- A small screw-in weight for the last correction of a tilting cradle's balance. One should change it by about 3 N m.
- Datum: the top face of the steel block that takes it, 345 mm from the tilt axis.
- The block has an M12 thread right through its 25 mm thickness. It is 100 mm wide. With the cradle level, the thread stands 118 mm in front of the tilt axis.
- A second weight, 50 mm across, stands 86 mm away.
- It tilts 105° both ways and must not work loose.
- Fitters change it with a hexagon key from above, often with bare hands.
- 40 a year, for a dry hall.

For 3 N m at this radius the weight needs nearly 0.9 kg. A cylinder 42 mm in diameter and 80 mm high gives 0.88 kg with its centre 385 mm above the axis when the cradle is level. Tilted by 90°, that changes the balance by 0.88 x 9.81 x 0.385 = 3.3 N m. With the cradle level, the 118 mm to the front still count: 0.88 x 9.81 x 0.118 = 1.0 N m. It leaves 40 mm to its neighbour.

I turn it in one piece with its M12 stud, so there is no joint to loosen. The stud is 18 mm long and stays inside the block. A 4 mm relief below the shoulder lets the body seat flat, and that seat, with thread locker, holds it.

Stainless 303 machines freely and needs no coating that hands and keys would wear off. The 6 mm hexagon is 8 mm deep and broached over a hole drilled 12 mm deep, which leaves room for the chip. There is a shallow groove at mid-height.

The model, in CadQuery:

```python
"""Trim pin."""

import math

import cadquery as cq

PIN_D, PIN_H, PIN_STUD = 42, 80, 18
PIN_GROOVE, PIN_KEY, PIN_KEY_DEPTH, PIN_DRILL = 40, 6, 8, 12
LEAD = 1                        # chamfer of the body's outer edges


def top(z):
    return cq.Workplane("XY", origin=(0, 0, z))


STUD = [(4.5, -PIN_STUD), (6, -PIN_STUD + 1.5), (6, -4), (4.7, -4), (4.7, 0)]  # M12 with its relief


def pin_profile():
    r = PIN_D / 2
    return [
        (r - LEAD, 0),
        (r, LEAD),
        (r, PIN_GROOVE - 1),
        (r - 1, PIN_GROOVE - 1),
        (r - 1, PIN_GROOVE + 1),
        (r, PIN_GROOVE + 1),
        (r, PIN_H - LEAD),
        (r - LEAD, PIN_H),
    ]


def hex_socket(z, key, depth):
    return top(z).polygon(6, key / math.cos(math.pi / 6)).extrude(-depth)


result = (
    cq.Workplane("XZ")
    .polyline([(0, -PIN_STUD), *STUD, *pin_profile(), (0, PIN_H)])
    .close()
    .revolve(360, (0, 0), (0, 1))
    .cut(top(PIN_H).circle(PIN_KEY / 2).extrude(-PIN_DRILL))
    .cut(hex_socket(PIN_H, PIN_KEY, PIN_KEY_DEPTH))
)
```
